An encoder's round circuit board lies open at the back of a motor, under the motor's outer cap. When a fitter takes that cap off, this part keeps tools and loose leads away from the electronics.

Datum: encoder axis and the board's top face.

- The board is 75 mm in diameter and rests on four posts, 6.8 mm in diameter, on a 33 mm radius at 45° to the plugs' side. The posts have M3 threads. The same screws must hold both this part and the board.
- Keep 10 mm free above the board for its components.
- Two plug sockets start 28 mm from the axis on one side. They must stay open to fingers.
- The outer cap's wall is 18.9 mm above the board; screw heads take 2.4 mm.
- A loop of leads passes 50 mm from the axis.
- About 95 °C, vibration, no water.
- 3,000 a year.

The cover has to insulate and clamp at 95 °C, so I mould it in nylon with 30 % glass. It is a shallow cup, 76 mm in diameter and 13 mm high with a 2 mm wall. That leaves 11 mm over the board, and 3.5 mm between the screw heads and the outer cap.

One side is cut off flat, 27.5 mm from the axis. The sockets start half a millimetre beyond it, so both plugs can be pulled with the cover in place.

Four bosses reach from the roof down to the board, directly over the posts. The screws then squeeze boss, board and post in one line, and the board is not bent. Nylon creeps at 95 °C and the screws lose part of their grip, so they go in with thread-locking compound, which keeps them from shaking loose. The holes taper from 3.6 mm at the board to 3.3 at the top, still free for M3.

The walls lean 1.5° and the bosses 1°, so the part leaves a plain two-part mould. Boss and flat wall run into each other, which stiffens the open side.

The part in build123d (millimetres):

```python
"""Encoder cover."""

from build123d import *

CLEAR = {2: 2.2, 3: 3.4, 4: 4.5, 5: 5.5, 6: 6.6}  # clearance holes
ENC_D = 76
ENC_POST_R = 33
ENC_POST_D = 7.5
COVER_H, COVER_WALL, COVER_FLAT = 13, 2, 27.5  # the plugs lie in the open, outside its flat


def facing_front(z):
    """The plane at height z, facing down to the board. Its y is reversed, which makes no difference to a symmetric pattern."""
    return Plane(origin=(0, 0, z), x_dir=(1, 0, 0), z_dir=(0, 0, -1))


def cover_outline(inset):
    with BuildSketch() as outline:
        Circle(ENC_D / 2 - inset)
        with Locations((0, COVER_FLAT - inset)):
            Rectangle(ENC_D, ENC_D, align=(Align.CENTER, Align.MIN), mode=Mode.SUBTRACT)
        fillet(outline.vertices(), 4 - inset)
    return outline.sketch


with BuildPart() as room:
    extrude(cover_outline(COVER_WALL), amount=COVER_H - COVER_WALL, taper=1.5)
    fillet(room.faces().sort_by(Axis.Z)[-1].edges(), 1)
    with BuildSketch(facing_front(COVER_H - COVER_WALL)):  # bosses that press the board onto its posts
        with PolarLocations(ENC_POST_R, 4, 45):
            Circle(ENC_POST_D / 2)
    extrude(amount=COVER_H, taper=1, mode=Mode.SUBTRACT)
with BuildPart() as cover:
    extrude(cover_outline(0), amount=COVER_H, taper=1.5)
    fillet(cover.faces().sort_by(Axis.Z)[-1].edges(), 1.5)
    add(room.part, mode=Mode.SUBTRACT)
    with BuildSketch():
        with PolarLocations(ENC_POST_R, 4, 45):
            Circle(CLEAR[3] / 2 + 0.1)
    extrude(amount=COVER_H, taper=0.6, mode=Mode.SUBTRACT)

result = cover.part
```
